Crews want to hang tool carriers on the outside of a lift's basket. This part receives the carrier's stem.

1. Stem: 60 mm square tube, dropped in from above and held by a 10 mm cross pin at one of three heights: 38, 98 or 158 above the top of the basket's cross beam.
2. It is carried by the beam's upright outer face, 40 high.
3. The basket's toe board stands 7 mm back from that face and reaches 198 above the beam's top. The socket must not stand higher.
4. Load: 30 kg, 300 mm out from the socket.
5. Rain and sawdust must not collect in it.

The shop needs 80 a year.

A square stem in a square tube can't turn, so stock tube does the whole job. I saw it from 70 × 70 × 3 S355. The 64 mm bore leaves 2 mm round the stem, enough for paint and dirt.

It is 248 long: from 60 below the beam's top to 188 above, just under the toe board's edge. The beam's face lies wholly against it, so it can be welded above and below as well as along the sides. Both ends are open, and water and sawdust fall through; the pin alone carries the stem's weight.

Three 11 mm holes go through front and back, 60 apart, and all lie above the beam, so a pin can pass, with 7 mm behind for its end. The load makes 88 N m, which is 5 MPa in the tube. The wall is chosen for welding and knocks.

The part in build123d (millimetres):

```python
"""Tool socket. The beam's top is at z = -58 and its outer face at x = -35; x points away from the basket."""

from functools import cache
from math import acos, atan2, cos, degrees, radians, sin, tan
from build123d import *

FAR = 5000
PLANES = {"x": Plane.YZ, "y": Plane.XZ, "z": Plane.XY}


def polar(r, angle):
    return Vector(r * cos(radians(angle)), r * sin(radians(angle)))


def heading(v):
    return degrees(atan2(v.Y, v.X))


def outline(*nodes):
    """A face through corners (x, y) and rounded corners (x, y, radius); round a centre (x, y, 0, radius) the edge runs at that radius."""
    nodes = [(*n, 0, 0)[:4] for n in nodes]
    if sum(a[0] * b[1] - b[0] * a[1] for a, b in zip(nodes, nodes[1:] + nodes[:1])) < -1e-6:
        nodes.reverse()
    sides, arcs = [], []
    for a, b in zip(nodes, nodes[1:] + nodes[:1]):
        span = Vector(b[:2]) - Vector(a[:2])
        out = polar(1, heading(span) - degrees(acos((a[3] - b[3]) / span.length)))
        sides.append([Vector(a[:2]) + out * a[3], Vector(b[:2]) + out * b[3], heading(out) + 90])
    for k, (x, y, r, wrap) in enumerate(nodes):
        before, after = sides[k - 1], sides[k]
        turn = (after[2] - before[2]) % 360 if wrap else (after[2] - before[2] + 180) % 360 - 180
        if r:
            setback = r * tan(radians(abs(turn) / 2))
            before[1], after[0] = before[1] - polar(setback, before[2]), after[0] + polar(setback, after[2])
        if r or wrap:
            arcs.append(Edge.make_tangent_arc(before[1], polar(1, before[2]), after[0]))
    face = Face(Wire([*arcs, *(Edge.make_line(a, b) for a, b, _ in sides if (a - b).length > 1e-5)]))
    return face if face.normal_at().Z > 0 else -face


def rect(x0, x1, y0, y1, r=0):
    return outline((x0, y0, r), (x1, y0, r), (x1, y1, r), (x0, y1, r))


def disc(d, centre=(0, 0)):
    return Face(Wire.make_circle(d / 2, Plane(tuple(centre)[:2])))


def pad(axis, sketch, start, end, mode=Mode.ADD):
    """Extrudes a sketch along an axis, from start to end. Its coordinates are the two other axes, in their order."""
    plane = PLANES[axis]
    way = -plane.z_dir if axis == "y" else plane.z_dir
    extrude((plane * sketch).moved(Location(way * start)), end - start, dir=way, mode=mode)


def cut(axis, sketch, start=-FAR, end=FAR):
    pad(axis, sketch, start, end, Mode.SUBTRACT)


def holes(axis, d, centres, start=-FAR, end=FAR):
    cut(axis, Sketch([disc(d, c) for c in centres]), start, end)


def box_tube(axis, w, h, wall, start, end, *drilled):
    with BuildPart() as piece:
        pad(axis, rect(-w / 2, w / 2, -h / 2, h / 2, 2 * wall) - rect(wall - w / 2, w / 2 - wall, wall - h / 2, h / 2 - wall, wall), start, end)
        for across, d, centres in drilled:
            holes(across, d, centres)
    return piece.part


@cache
def make_tool_socket():
    return box_tube("z", 70, 70, 3, -118, 130, ("x", 11, [(0, z) for z in (-20, 40, 100)]))


result = make_tool_socket()
```
